Sheet covers over the beam of a measuring machine need support along their top, and two of these parts give it, 600 a year. Each spans the 878 mm between two upright end plates. Take x = 0 at the machine's centre line, so the plates' inner faces are at x = -443 and 435. One M6 x 25 screw comes through each 12 mm plate, 10 mm below the underside of the covers. The 1.5 mm covers lie on top and are held by M4 x 8 screws at x = -410, -320, -283, 356 and 405. Someone may lean on the covers with 100 N at mid-span. Fitters take the covers off for service, so the threads are used again and again. The place is dry and out of sight.

A straight bar with threads meets every point here. I saw it from 20 x 20 mm 6063 bar to 878 mm and drill it in a jig; the faces stay as supplied.

Leaning with 100 N at the middle bends it by 100 x 878³ / (48 x 69,000 x 13,333) = 1.5 mm, at about 16 MPa. The covers can follow that without harm.

The 20 mm section puts the M6 end threads on the bar's centre, 10 mm below the covers, with 7 mm of metal around them. They are 15 mm deep. The five M4 threads are 8 mm deep in the solid bar, where a sheet flange would offer only a turn or two for screws that are often removed. The outermost of them stay clear of the end holes. Out of sight and dry, the aluminium needs no finish.

The model, in CadQuery:

```python
"""Cover rail."""

import math
import cadquery as cq

COVER_T = 1.5
BEAM_X = (-443, 435)
END_T = 12
RAIL_BAR = 20
PITCH = {3: 0.5, 4: 0.7, 5: 0.8, 6: 1, 8: 1.25, 20: 2.5}
HOOD_BOLT_X = (-410, -320, -283, 356, 405)


def tap(body, face, points, d, length, grip):
    """Tapped holes for screws; grip is what they pass before the thread."""
    depth = math.ceil(length - grip + 2 * PITCH[d])
    return (
        body.faces(face)
        .workplane(origin=(0, 0, 0))
        .pushPoints(points)
        .cboreHole(round(d - PITCH[d], 1), d, depth, depth + 3 * PITCH[d])
    )


rail = cq.Workplane("XY").box(BEAM_X[1] - BEAM_X[0], RAIL_BAR, RAIL_BAR).translate((sum(BEAM_X) / 2, 0, 0))
for end in ("<X", ">X"):
    rail = tap(rail, end, [(0, 0)], 6, 25, END_T)
rail = tap(rail, ">Z", [(x, 0) for x in HOOD_BOLT_X], 4, 8, COVER_T)

result = rail
```
